- A shield for the back of a robot thumb's first segment, where it knocks against table edges and tools.
- It sits on the segment's anodised aluminium back, a flat 8 mm wide between rounded corners of 4 mm radius. The segment is 16 mm wide, but only 11 for its first 7.7 mm, where it swings in the hinge's fork. The fork's walls stand 12.6 mm apart, and the guard's hinge end dips between them when the thumb leans right out.
- Datum: the thumb's base hinge. The flat lies 8.5 mm behind it.
- Room: from 2 to 24 mm along the segment and no further than 11.6 mm behind the hinge, since the palm's cover is close when the thumb turns.
- It should give way under a light knock of about 5 N and come to rest on the metal under a harder one, without breaking.
- No holes may be made in the segment.
- Seen by cameras: dark and matt. 100 a year.

To give way and then find support, the guard is a tongue that bows away from the metal and is held at one end only. There are 3.1 mm between the segment's back and the room's limit. The tongue takes 1.3 and the gap under its free end 1.2, which leaves 0.6 to the palm's cover.

It is 12 mm wide, to pass between the fork's walls, and 18.5 long. Its foot, at the hinge end, is 5 mm long and is bonded to the flat, so the segment needs no holes. That leaves 13.5 mm free. The glue ends 1 mm short of the foot's edge, so that none creeps under the tongue.

From the foot's edge the tongue rises on a radius of 76.5 mm, which makes the gap 13.5² / (2 x 76.5) = 1.2 mm at the free end. With PA12 at about 1,700 MPa, a moment of 1,700 x 2.2 / 76.5 = 49 N mm presses it straight. A knock of 5 N on the free end reaches that moment 49 / 5 = 9.8 mm further in. Up to there the tongue lies on the metal, and the end is still 9.8² / (6 x 76.5) = 0.2 mm clear, so it has yielded by 1 mm. A harder knock lays more of the tongue down and goes into the segment.

Wherever the knock lands, the metal lets no part of the tongue bend further than straight. That takes 1,700 x 0.65 / 76.5 = 14 MPa, under a third of the 48 that the material bears.

The bow is there for knocks nearer the foot. A straight tongue on a foot 1.2 mm high finds support only at its free end. A knock halfway along takes 17.5 N to bring that end down, at 17.5 x 6.75 / 3.4 = 35 MPa, with 0.7 mm still open under the blow, and at about 35 N the foot's edge reaches 48 MPa. A rib 0.8 mm high under the middle catches that knock, but one 3 mm from the foot still reaches 48 MPa at 48 x 3.4 / 3 = 54 N, before the rib touches.

The tongue's corners have 3 mm radii. Powder printing needs no mould for 100 a year, and dye makes it black and matt.

The part in FreeCAD (millimetres):

```python
"""Thumb guard."""

import math

import FreeCAD as App
import Part
from FreeCAD import Vector

THUMB_BACK = 8.5
GUARD_W, GUARD_T, GUARD_GAP, GUARD_Z, GUARD_FOOT = 12, 1.3, 1.2, (2.5, 21), 5

low, high = GUARD_Z
root = low + GUARD_FOOT
bow = ((high - root) ** 2 + GUARD_GAP ** 2) / (2 * GUARD_GAP)  # the radius on which the tongue leaves the metal, up to the gap at its free end


def bowed(y, z):
    """The point at height z on the bow that leaves the foot at y."""
    return Vector(0, y + bow - math.sqrt(bow ** 2 - (z - root) ** 2), z)


# a rectangle between its edges, with rounded corners
panel = Part.makeBox(GUARD_W, 2 * THUMB_BACK, high - low, Vector(-GUARD_W / 2, 0, low))
panel = panel.makeFillet(3, [e for e in panel.Edges if e.BoundBox.YLength > THUMB_BACK])

# from the side: the bowed tongue, then its flat foot
back, front = THUMB_BACK, THUMB_BACK + GUARD_T
top = 2 * high
middle = (root + top) / 2
side = Part.Wire([
    Part.makeLine(Vector(0, back, 0), Vector(0, back, root)),
    Part.Arc(bowed(back, root), bowed(back, middle), bowed(back, top)).toShape(),
    Part.makeLine(bowed(back, top), bowed(front, top)),
    Part.Arc(bowed(front, top), bowed(front, middle), bowed(front, root)).toShape(),
    Part.makeLine(Vector(0, front, root), Vector(0, front, 0)),
    Part.makeLine(Vector(0, front, 0), Vector(0, back, 0)),
])
profile = Part.Face(side)
profile.translate(Vector(-GUARD_W, 0, 0))

result = panel.common(profile.extrude(Vector(2 * GUARD_W, 0, 0))).removeSplitter()
Part.show(result)
```
